This link of a robot arm turns on the base and carries the motor side of the shoulder joint. 60 are needed a year.

Datum: the shoulder axis, where it crosses the arm's middle plane.

- Below: a hub 110 mm across and 15 high. Its axis is vertical, 35 behind the datum; its foot lies 119 below. It offers four radial M6 threads 7.5 above its foot, and two M4 threads and a 6 mm dowel on a 97 circle in its top. Under it the base ends in a fixed blue ring, 130 across and 120 below the datum, which this link must not touch.
- Beside: the joint's drive seats 4.5 from the middle plane. Its motor, 90 across, points outward; eight M5 screws on a 100 circle hold it from the motor's side. Its circuit board lies 76 out and must be reached for service.
- Across the middle plane the next link's drum sweeps a radius of 89. Its neck leans up to 140° forward and 90° back from upright; right back, its underside lies 94.5 below the datum at 96 behind it, and 96.5 below at 107 behind.
- Wiring rises through the hub to the board, hidden.
- Peak torque is 330 N m about either axis. A separate cover closes the outer end.

The link has to join a vertical hub to a drum lying across it, and stay hollow for wiring. Milling can't reach inside such a bend, and 60 a year don't pay for a die, so it is sand-cast in A356 round a core and milled at its seats.

The drum is 131.6 mm across at its face and has 1.2° of draft. Its outline runs to a tip 23 mm proud toward the neck, which makes room for the wiring there. It ends 64 mm out, so the board at 76 stands clear of the rim and can be plugged from the side.

A 9 mm bulkhead takes the motor flange, with a 90.04 bore to centre it. Below, a pocket 110.04 across fits over the hub, with four radial screws, two through the shelf above, and the dowel. The pocket's rim is milled too, 119.3 below the axis, which leaves 0.7 to the blue ring; left as cast, it could rub there. That shelf lies 97 below the axis and clears the next link's drum by 8. The neck comes closer: leaning 90° back, it passes the shelf's rear edge, 99 behind the axis, with under 2 mm to spare. Two sand castings can be out by as much, so before painting each pair must be tried at that lean, and the edge milled back until 2 mm are free. Walls are about 4.5 mm, for the metal to fill.

The part in CadQuery (millimetres):

```python
"""Shoulder housing."""

import math
import cadquery as cq

OFFSET = 35  # the pitch axes lie so far ahead of the roll axes
PITCH = {2: 0.4, 3: 0.5, 4: 0.7, 5: 0.8, 6: 1, 8: 1.25}
TAP_DRILL = {2: 1.6, 3: 2.5, 4: 3.3, 5: 4.2, 6: 5, 8: 6.8}
CLEAR = {2: 2.2, 3: 3.4, 4: 4.5, 5: 5.5, 6: 6.6, 8: 9}
SINK = {3: 6, 4: 7.5, 5: 9, 6: 11, 8: 15}  # counterbores for ISO 4762 heads
LEAD = 0.5
SLIP = 0.04
SPLINE_BOLTS = 12
BLUE_W, SEAM_GAP = 8.5, 0.5

# The large joint drive
SPLINE_D = 110
CIRCLE = 100
BOLT = 5
CAN_D = 90
BULKHEAD = 9  # the link's walls that the screws pass

LONG_ANGLES = [k * 360 / SPLINE_BOLTS for k in range(SPLINE_BOLTS) if k % 3]  # of the screws that hold a drive in its link
WALL = 4.5  # of the castings
FACE = (BLUE_W + SEAM_GAP) / 2  # the drums' faces, each side of the arm's middle plane
DRAFT = 1.2
TIP, EGG_NOSE, EGG_FLANK = 30, 1.4, 2.25  # the egg of drum and cap points so far behind the neck; centres of nose and flanks, in tip heights
CAP_SCREWS = 130
LUG_W = 7.5
LUG_L = 10.5
DRUM_CLOCK = -15  # of the drive in its drum, so that the cap's lugs leave the screws free
SKIRT_GAP, SHELF_T, SHELF_ROUND, SHELF_SINK = 0.7, 7, 12, 4
RADIAL_ANGLES, SHELF_ANGLES, DOWEL = (45, 135, 225, 315), (112.5, 247.5), 6

# The shoulder's drum, and the roll joint's hub under it
DRUM_R = 65.8
EGG = 23  # the tip's height over the round
SEAM = 64
SCREW_R = 52
TIP_SCREW_R = 74
HUB_D = 110
HUB_H = 16
RADIAL = (6, 16, 8.5, 6)  # screw, length, height over the blue ring, counterbore's depth

SHOULDER_NECK = ((119.3, -64.5, 64.5, 64.5, 2), (100, -64.5, 64.3, 64.2, 2), (84, -64, 62, 63, 2.1), (66, -68, 57, 61.5, 2.3), (48, -79, 50.5, 59.5, 2.6), (24, -91, 41.5, 57, 3), (-14, -94, 27.5, 54, 3.4))
HUB_Z = -SHOULDER_NECK[0][0] - SKIRT_GAP  # the blue ring's edge
SHELF_Z = HUB_Z + HUB_H + SHELF_T
DRUM = cq.Plane((0, 0, 0), (0, 0, -1), (1, 0, 0))  # a drum's own plane: z toward its cap, x toward its neck
OVER = 3  # the counterbores start so far outside the surface


def polar(r, angle):
    return r * math.cos(math.radians(angle)), r * math.sin(math.radians(angle))


def section(z, y0, y1, x0, x1, mid, n0, n1):
    """A link's outline across Z: y0 to y1 wide at x = mid, from x0 to x1. n: 2 is an ellipse, 5 nearly square."""
    y, half, edges = (y0 + y1) / 2, (y1 - y0) / 2, []
    for high, power in ((x1 - mid, n1), (x0 - mid, n0)):
        turns = [k * math.pi / 400 for k in range(401)]
        rise = [abs(math.sin(t)) ** (2 / power) if 0 < k < 400 else 0 for k, t in enumerate(turns)]
        fine = [cq.Vector(mid + high * r, y + half * math.copysign(abs(math.cos(t)) ** (2 / power), math.cos(t)), z) for t, r in zip(turns, rise)]
        run = [0]
        for a, b in zip(fine, fine[1:]):
            run.append(run[-1] + (b - a).Length)
        points = [fine[0]]
        for k in range(1, 12):
            s = run[-1] * k / 12
            i = sum(r <= s for r in run) - 1
            points.append(fine[i] + (fine[i + 1] - fine[i]) * ((s - run[i]) / (run[i + 1] - run[i])))
        points.append(fine[-1])
        ways = [cq.Vector(math.copysign(run[-1] / 12, way * high), 0, 0) for way in (1, -1)]
        edges.append(cq.Edge.makeSpline(points, tangents=ways, parameters=list(range(13)), scale=False))
    return cq.Wire.assembleEdges(edges)


def even(rows, count=14):
    """Rows at even steps of their first size, on curves that pass through the given ones and never overshoot."""
    steps = [b[0] - a[0] for a, b in zip(rows, rows[1:])]
    rates = [[(v - u) / h for u, v in zip(a, b)] for a, b, h in zip(rows, rows[1:], steps)]
    slopes = [rates[0], *([2 * p * q / (p + q) if p * q > 0 else 0 for p, q in zip(a, b)] for a, b in zip(rates, rates[1:])), rates[-1]]
    out = []
    for i in range(count):
        s, k = i * sum(steps) / (count - 1), 0
        while k < len(steps) - 1 and s > steps[k]:
            s, k = s - steps[k], k + 1
        t, h = s / steps[k], steps[k]
        out.append([(1 + 2 * t) * (1 - t) ** 2 * a + t * (1 - t) ** 2 * h * p + t * t * (3 - 2 * t) * b + t * t * (t - 1) * h * q
                    for a, b, p, q in zip(rows[k], rows[k + 1], slopes[k], slopes[k + 1])])
    return out


def flowing(rows):
    """A smooth solid along Z through rows as for section()."""
    return cq.Workplane(obj=cq.Solid.makeLoft([section(*row) for row in even(rows)]))


def egg(x, r, tip):
    """A drum's or cap's outline at x: half a round of radius r, two flanks, and a blunt tip toward the neck."""
    turn, flank = math.degrees(math.atan2(EGG_FLANK, EGG_NOSE)), EGG_FLANK * tip

    def on_flank(side, a):
        u, v = polar(r + flank, side * a)
        return u, v - side * flank

    u, v = polar(1, TIP)
    return (
        cq.Workplane(cq.Plane((x, 0, 0), (0, v, -u), (1, 0, 0)))
        .moveTo(0, r)
        .threePointArc((-r, 0), (0, -r))
        .threePointArc(on_flank(-1, 75), on_flank(-1, turn))
        .threePointArc((r + tip, 0), on_flank(1, turn))
        .threePointArc(on_flank(1, 75), (0, r))
        .wire()
        .val()
    )


def drum_radius(x):
    return DRUM_R - (x - FACE) * math.tan(math.radians(DRAFT))


def egg_drum(x0, x1, wall=0):
    return cq.Workplane(obj=cq.Solid.makeLoft([egg(x, drum_radius(x) - wall, EGG) for x in (x0, x1)], True))


def neck_body(rows):
    return flowing([(-t, OFFSET + front, OFFSET + back, -rows[0][3], high, 0, 2, n) for t, front, back, high, n in rows])


def neck_room(rows, mouth, start):
    """The neck's inside: it opens from the mouth's diameter, start above the neck's end, to an even wall."""
    end, r = rows[0][0], mouth / 2
    lower = [(-end + z, OFFSET - r, OFFSET + r, -r, r, 0, 2, 2) for z in (-1, start)]
    upper = [(-t, OFFSET + front + WALL + 0.5, OFFSET + back - WALL - 0.5, -r, high - WALL, 0, 2, n) for t, front, back, high, n in rows if t < end - start - 12]
    return flowing(lower + upper)


def shelf_cut(z, round_, wall=0, under=0):
    """The room that the other drum swings in: behind the drum's face and above the shelf at z."""
    fall = 90 * math.tan(math.radians(DRAFT))
    return (
        cq.Workplane("XZ", origin=(0, 130, 0))
        .polyline([(FACE + wall, 120), (FACE + wall, z - under), (FACE - 90, z - under - fall), (FACE - 90, 120)])
        .close()
        .extrude(260)
        .edges(cq.selectors.NearestToPointSelector((FACE + wall, 0, z - under)))
        .fillet(round_ + wall)
    )


def lugs(places, x0, x1):
    """Bosses for a cap's screws, each webbed outward to the wall."""
    bosses = cq.Workplane(DRUM).workplane(offset=x0)
    for u, v in places:
        angle = math.degrees(math.atan2(v, u))
        bosses = bosses.pushPoints([polar(math.hypot(u, v) + 9, angle)]).slot2D(18 + LUG_W, LUG_W, angle)
    return bosses.extrude(x1 - x0)


cap_screw_places = [polar(SCREW_R, TIP + CAP_SCREWS), polar(SCREW_R, TIP - CAP_SCREWS), polar(TIP_SCREW_R, TIP)]

link_skin = (
    neck_body(SHOULDER_NECK)
    .union(egg_drum(FACE - 2, SEAM))
    .cut(shelf_cut(SHELF_Z, SHELF_ROUND))
)

# What the core leaves hollow
link_room = (
    neck_room(SHOULDER_NECK, HUB_D - 10, HUB_H)
    .union(egg_drum(FACE, SEAM + 1, WALL))
    .cut(cq.Workplane(DRUM).circle((SPLINE_D + 4) / 2).extrude(FACE + BULKHEAD + 2))
    .cut(lugs(cap_screw_places, SEAM - LUG_L, SEAM + 2))
    .cut(shelf_cut(SHELF_Z, SHELF_ROUND, WALL + 0.5, SHELF_T + 2))
)

link = link_skin.cut(link_room)

# Pilot, back face and screw holes of the wall that the drive's motor flange sits on
pilot_r = (CAN_D + SLIP) / 2
back_seat_r = (CIRCLE + SINK[BOLT] + 2) / 2
pilot = (
    cq.Workplane("XY", origin=(FACE, 0, 0))
    .polyline([(-1, 0), (-1, pilot_r + LEAD), (0, pilot_r + LEAD), (LEAD, pilot_r), (BULKHEAD, pilot_r),
               (BULKHEAD, back_seat_r), (BULKHEAD + 3, back_seat_r), (BULKHEAD + 3, 0)])
    .close()
    .revolve(360, (0, 0, 0), (1, 0, 0))
)
u, v = polar(1, DRUM_CLOCK)
drum_frame = cq.Plane((FACE - 1, 0, 0), (0, v, -u), (-1, 0, 0))  # z toward the output
link = (
    link.cut(pilot)
    .copyWorkplane(cq.Workplane(drum_frame))
    .pushPoints([polar(CIRCLE / 2, a) for a in LONG_ANGLES])
    .hole(CLEAR[BOLT], BULKHEAD + 2)
)

# The seat on a roll hub: pocket, four radial screws, two screws through the shelf, and the dowel
hub_r = (HUB_D + SLIP) / 2
pocket = (
    cq.Workplane("XZ", origin=(0, OFFSET, HUB_Z))
    .polyline([(0, HUB_H), (hub_r, HUB_H), (hub_r, SKIRT_GAP + LEAD), (hub_r + LEAD, SKIRT_GAP),
               (hub_r + LEAD, SKIRT_GAP - 1), (0, SKIRT_GAP - 1)])
    .close()
    .revolve(360, (0, 0, 0), (0, 1, 0))
)
link = link.cut(pocket)

size, _, height, depth = RADIAL
for angle in RADIAL_ANGLES:
    u, v = polar(SHOULDER_NECK[0][2] + OVER, angle)
    link = (
        link.copyWorkplane(cq.Workplane(cq.Plane((u, OFFSET + v, HUB_Z + height), normal=(u, v, 0))))
        .pushPoints([(0, 0)])
        .cboreHole(CLEAR[size], SINK[size], depth + OVER, 12 + OVER)
    )

shelf_screw_r = (HUB_D - 13) / 2
link = (
    link.copyWorkplane(cq.Workplane("XY", origin=(0, OFFSET, SHELF_Z + OVER)))
    .pushPoints([polar(shelf_screw_r, a) for a in SHELF_ANGLES])
    .cboreHole(CLEAR[4], SINK[4], SHELF_SINK + OVER, SHELF_T + 1 + OVER)
    .copyWorkplane(cq.Workplane("XY", origin=(0, OFFSET, SHELF_Z + 2)))
    .pushPoints([(-shelf_screw_r, 0)])
    .hole(DOWEL + 0.02, SHELF_T + 3)
)

# Blind tapped holes for the cap's screws: the thread at its major diameter and the drill's run-on
cap_seat = cq.Workplane(DRUM).workplane(offset=SEAM)
result = (
    link.copyWorkplane(cap_seat)
    .pushPoints(cap_screw_places)
    .hole(3, 7)
    .copyWorkplane(cap_seat)
    .pushPoints(cap_screw_places)
    .hole(TAP_DRILL[3], 7 + 2 * PITCH[3])
)
```
